A small overload clutch, one in each of 25 drives a year, is assembled on this part and slips at 0.5 N m in gear grease. The part turns a hexagonal shaft of 3.45 mm across flats, and its rear end rests on a bearing's inner ring of 5.2 mm outside diameter, recessed 0.6 mm into a wall in an 8 mm hole. Round that ring the bearing's shield lies 0.2 mm deeper, out to 6.6 mm. Counted forward from its rear support face, it takes a lining 6.2 × 12.5 × 1 mm, a gear 4 mm wide with a 6.04 mm bore, a 0.5 mm washer, two disc springs 0.8 mm high when loaded with 590 N, and an M6 × 0.5 nut 3 mm high.

The gear's bore and the nut set the barrel at 6 mm, threaded M6 × 0.5 over its front 4.5 mm. The fine thread lets the spring load be set closely, and it leaves metal over the hexagonal bore: the section under the thread is about 12 mm², so 590 N gives 48 MPa.

A flange 13 mm across and 1.2 mm thick backs the whole 12.5 mm lining. Behind it the barrel continues for 0.9 mm to reach the recessed bearing, which keeps the flange 0.3 mm off the wall. The 6 mm barrel overhangs the inner ring there, but stays 0.2 mm clear of the shield.

The loaded stack is 10.1 mm. With 0.3 mm standing out of the nut, the hub is 12.5 mm long. The bore is 3.5 mm across flats, an easy slide on the shaft.

Stainless 303 is turned and threaded from bar. The hexagon runs right through, so it can be broached.

The model, in build123d:

```python
"""Clutch hub. Its threaded tip is at z = 0"""

from build123d import *

GEAR_W = 4
LUG_Y = (72, 75.5)
WALL_Y = (127.5, 130.5)  # front and rear of the wall that holds the rear bearing
BEARING_W = 3
BEARING_FLANGE = (9.2, 0.6)
BEARING_YS = (LUG_Y[0] - BEARING_FLANGE[1], WALL_Y[1] + BEARING_FLANGE[1])  # of the flanges' faces
LEAD_IN = 0.3
HEX_FLATS = 3.45  # of the shaft, which this hub drives
HEX_SLIP = 0.05
HUB_D = 6  # M6 x 0.5 at its tip
HUB_TIP = 0.3  # stands out of the nut
HUB_FLANGE = (13, 1.2)
HUB_GAP = 0.3  # to the frame's wall
LINING = (6.2, 12.5, 1)  # stays clear of the gear on the motor, which drives the clutch's gear
CLUTCH_WASHER = (6.05, 12, 0.5)  # DIN 988
DISC = (12.5, 6.2, 0.7, 1)  # DIN 2093 A: outside, bore, thickness, free height
DISC_SQUEEZE = 0.2
CLUTCH_NUT = (10, 3)  # ISO 4035: across flats, height
FLANGE_Y = WALL_Y[0] - HUB_GAP - HUB_FLANGE[1]
GEAR_Y = FLANGE_Y - LINING[2] - GEAR_W
DISCS_Y = GEAR_Y - CLUTCH_WASHER[2] - DISC[3] + DISC_SQUEEZE
CLUTCH_NUT_Y = DISCS_Y - DISC[3] + DISC_SQUEEZE - CLUTCH_NUT[1]
HUB_Y = (CLUTCH_NUT_Y - HUB_TIP, BEARING_YS[1] - BEARING_W)
LOW = (Align.CENTER, Align.CENTER, Align.MIN)

with BuildPart() as hub:
    Cylinder(HUB_D / 2, HUB_Y[1] - HUB_Y[0], align=LOW)
    chamfer(hub.edges().group_by(Axis.Z)[0], LEAD_IN)
    with Locations((0, 0, FLANGE_Y - HUB_Y[0])):
        Cylinder(HUB_FLANGE[0] / 2, HUB_FLANGE[1], align=LOW)
    with BuildSketch():
        RegularPolygon((HEX_FLATS + HEX_SLIP) / 2, 6, major_radius=False)
    extrude(amount=HUB_Y[1] - HUB_Y[0], mode=Mode.SUBTRACT)

result = hub.part
```
